- Links a robot's arm twist servo to its elbow servo.
- Datum: the twist servo's disc face, on its axis. The elbow's shaft crosses that axis at right angles, 29 mm away.
- Disc: 24 mm across; six M2.5 threads on an 18 mm circle, two of them square to the elbow's shaft; an 8 mm pilot 2 mm long; a 2 mm pin 9 mm from the axis, toward the shaft's end, standing 2.8 mm out.
- Elbow hub: a block on the shaft, 6 mm wide and 13 mm long, with two 3.4 mm cross holes 3.5 mm to either side of the shaft's centre.
- The hub sits in a 10 mm gap between two lobes of the servo's case. The gap's floor is 12 mm from the shaft's centre and swings round it by 105 degrees.
- Both servos stall at 2.9 N m.
- 80 a year.

A round foot and a flat tongue on one axis come from one piece of 7075 bar, turned first and then milled. The foot matches the 24 mm disc and is 3.7 mm thick, with a recess for the pilot and a reamed hole for the pin. I use four of the six threads, because the tongue stands where the other two screw heads would go.

The tongue is 9 mm thick, which leaves 0.5 mm to each lobe. It is 16 mm wide and ends 7.5 mm past the shaft, so its corners swing at √(8² + 7.5²) = 11 mm, inside the 12 mm gap.

Its slot takes the hub with 0.05 mm of play between two 5 mm cheeks. Two M3 screws pass one cheek and the hub and thread into the other, so both grip. Should one cheek carry the stall torque alone, it would see about 125 MPa at its lower screw hole, far below the alloy's yield.

CAD program (CadQuery, mm):

```python
"""Elbow tongue."""

import math
import cadquery as cq

CLEARANCE = {2.5: 2.9, 3: 3.4}
LEAD_IN = 0.4
SMALL_DOWEL = 2
EASY = 0.03
SMALL_HUB = (6, 13)
SMALL_HUB_HOLES = (-3.5, 3.5)
SMALL_DISC = 24
SMALL_CIRCLE = 18
SMALL_PILOT = 8
PILOT_RECESS = 2.3
SMALL_TONGUE = (9, 16, 7.5)
HUB_PLAY = 0.05  # of a hub in its tongue's slot
ELBOW_TONGUE, ELBOW_FLANGE = 29, 3.7


def circle_points(d, angles):
    return [(d / 2 * math.cos(math.radians(a)), d / 2 * math.sin(math.radians(a))) for a in angles]


FOUR_OF_SIX = (60, 120, 240, 300)


def tongue(size, hub, root, axis):
    """A tongue whose slot takes a servo's hub at height axis; the hub's shaft lies along y."""
    thickness, width, past = size
    slot, floor, top = hub[0] + HUB_PLAY, axis - hub[1] / 2, axis + past
    opening = (
        cq.Workplane("XZ")
        .polyline([
            (slot / 2, floor),
            (slot / 2, top - LEAD_IN),
            (slot / 2 + LEAD_IN, top),
            (-slot / 2 - LEAD_IN, top),
            (-slot / 2, top - LEAD_IN),
            (-slot / 2, floor),
        ])
        .close()
        .extrude(thickness / 2, both=True)
    )
    return (
        cq.Workplane("XY", origin=(0, 0, root))
        .box(width, thickness, top - root, centered=(True, True, False))
        .cut(opening)
    )


def tongue_holes(body, axis):
    """Two screws pass a small tongue's near cheek and the hub, and draw the far cheek on: both cheeks grip."""
    width = SMALL_TONGUE[1]
    cheek = (width - SMALL_HUB[0]) / 2
    points = [(0, axis + z) for z in SMALL_HUB_HOLES]
    near = cq.Workplane("YZ", origin=(width / 2, 0, 0)).pushPoints(points).circle(CLEARANCE[3] / 2).extrude(-cheek)
    far = cq.Workplane("YZ", origin=(-width / 2, 0, 0)).pushPoints(points).circle(3 / 2).extrude(cheek)
    return body.cut(near).cut(far)


def post(d, height):
    """A round foot with a recess for a small disc's pilot."""
    recess = SMALL_PILOT / 2 + 0.03
    return (
        cq.Workplane("XZ")
        .polyline([
            (0, PILOT_RECESS),
            (recess, PILOT_RECESS),
            (recess, LEAD_IN),
            (recess + LEAD_IN, 0),
            (d / 2 - LEAD_IN, 0),
            (d / 2, LEAD_IN),
            (d / 2, height),
            (0, height),
        ])
        .close()
        .revolve(360, (0, 0, 0), (0, 1, 0))
    )


POST_SCREWS = circle_points(SMALL_CIRCLE, FOUR_OF_SIX)
POST_DOWEL = (0, SMALL_CIRCLE / 2)  # One dowel clocks a link to its encoder's zero.

screws = cq.Workplane("XY").pushPoints(POST_SCREWS).circle(CLEARANCE[2.5] / 2).extrude(ELBOW_FLANGE)
dowel = cq.Workplane("XY").center(*POST_DOWEL).circle((SMALL_DOWEL + EASY) / 2).extrude(ELBOW_FLANGE)

part = (
    post(SMALL_DISC, ELBOW_FLANGE)
    .union(tongue(SMALL_TONGUE, SMALL_HUB, ELBOW_FLANGE, ELBOW_TONGUE))
    .cut(screws)
    .cut(dowel)
)

result = tongue_holes(part, ELBOW_TONGUE)
```
